- Two push keys on top of a household cleaning robot, 20 mm between centres. The owner presses them with a finger and sees a light in each.
- Heights are from the top face of the key board, which is 62 × 22 mm. Under the middle of each key is a push switch no more than 2.5 mm high, with a light beside it.
- The shell's underside is 2 mm up. Its holes, 18.6 mm wide, run from 2 to 5.5 mm.
- A cover plate lies from 5.5 to 8.5 mm, with 13.5 mm holes.
- Screw bosses 4.8 mm wide stand 26 mm either side of the middle.
- Drips and dust must not reach the board.
- 150,000 a year.

Two loose caps would need guides, springs and a seal. One piece of clear silicone can do all of that and let the lights through, so I press both keys in one mould.

A sheet of 42 × 21 × 2 mm fills the gap between board and shell. It reaches at least 1.2 mm past both holes and ends short of the screw bosses. From it an 18 mm collar rises into each shell hole, and a 13 mm key goes on through the plate with 0.25 mm of play all round. The key stands 0.4 mm proud at its crown, so a finger finds it.

Each key is hollow underneath. It hangs on a ring about 1 mm thick at the top of the collar, and that ring is what bends. A plunger in the middle ends 2.6 mm above the board, just clear of the switch. The hollow around it leaves room for the light.

The sheet alone wouldn't keep drips from the board. It is only as thick as its gap, so nothing squeezes it, and water that passes a key could creep between sheet and shell to the sheet's edge. So each collar has a lip round it, 0.5 mm thick and 19.2 mm wide, 3.75 mm above the board. The 18.6 mm hole squeezes the lip by 0.3 mm all round, which stops drips and dust there, and the soft silicone still strips from the mould.

CAD program (build123d, mm):

```python
"""Keypad. Heights here are from the floor under the robot; the key board's top face is at 76.5."""

import math
from build123d import *

SIDES = (1, -1)  # left, right
DRAFT = 1
RIB_DRAFT = 0.6
HEIGHT = 85
TOP_DECK, CEILING = 82, 78.5
BOARD_T = 1.6
KEY_X = 10
KEY_D = 13
KEY_BOARD_Z = 74.9
LIP_D, LIP_T, LIP_Z = 19.2, 0.5, 80.25  # the shell's holes of 18.6 squeeze these lips; the height is that of their middle


def both(*points):
    """Each place on the left and on the right."""
    return [(side * p[0], *p[1:]) for p in points for side in SIDES]


def polygon(*corners):
    """A sketch through corners (x, y), or (x, y, radius) where they are rounded."""
    area = sum(a[0] * b[1] - a[1] * b[0] for a, b in zip(corners, corners[1:] + corners[:1]))
    face = Face(Wire.make_polygon([c[:2] for c in corners[:: 1 if area > 0 else -1]]))
    for x, y, r in (c for c in corners if len(c) > 2 and c[2]):
        face = face.fillet_2d(r, [face.vertices().sort_by_distance((x, y, 0))[0]])
    return Sketch([face])


def rect(x0, x1, y0, y1, r=0):
    return polygon((x0, y0, r), (x1, y0, r), (x1, y1, r), (x0, y1, r))


def block(at, w, h, r=0):
    return rect(at[0] - w / 2, at[0] + w / 2, at[1] - h / 2, at[1] + h / 2, r)


def prism(sketch, z0, z1, draft=RIB_DRAFT, on=Plane.XY):
    """Solids that have the sketch's size at z0 and narrow toward z1. Faces up to 3 high go without draft, unless it is more than DRAFT."""
    base, solids = on.offset(z0), []
    way = on.z_dir * math.copysign(1, z1 - z0)
    for face in sketch.faces():
        solid = Solid.extrude(base * face, on.z_dir * (z1 - z0))
        if draft and (abs(z1 - z0) > 3 or abs(draft) > DRAFT):
            sides = [f for f in solid.faces() if abs(f.normal_at().dot(way)) < 0.5]
            solid = solid.draft(sides, Plane(base.origin, z_dir=way), draft)
        solids.append(solid)
    return solids


def pad(sketch, z0, z1, draft=RIB_DRAFT, on=Plane.XY, mode=Mode.ADD):
    add(prism(sketch, z0, z1, draft, on), mode=mode)


def spun(profile, arc=360, start=0):
    """The solid that a sketch of (radius, height) sweeps about z."""
    return Solid.revolve((Plane.XZ * profile).faces()[0], arc, Axis.Z).rotate(Axis.Z, start)


def turn(*profile, at=((0, 0),), on=Plane.XY, mode=Mode.ADD):
    """A round feature from its half section, at each place."""
    solid = spun(polygon(*profile))
    add([on.location * Pos(*p[:2]) * solid for p in at], mode=mode)


z, r = KEY_BOARD_Z + BOARD_T, KEY_D / 2
with BuildPart() as p:
    pad(block((0, 0), 4 * KEY_X + 2, KEY_D + 8, 5), z, CEILING)
    turn((0, z), (r + 2.5, z), (r + 2.4, TOP_DECK), (r, TOP_DECK), (r - 0.1, HEIGHT + 0.2, 0.8), (0, HEIGHT + 0.4), at=both((KEY_X, 0)))
    low, high = LIP_Z - LIP_T / 2, LIP_Z + LIP_T / 2
    turn((r + 2, low), (LIP_D / 2, low), (LIP_D / 2, high), (r + 2, high), at=both((KEY_X, 0)))  # keeps drips from the board
    turn((0, z), (r + 1, z), (r + 0.9, TOP_DECK - 1), (2, TOP_DECK - 0.6), (1.6, z + 2.6), (0, z + 2.6), at=both((KEY_X, 0)), mode=Mode.SUBTRACT)

result = p.part
```
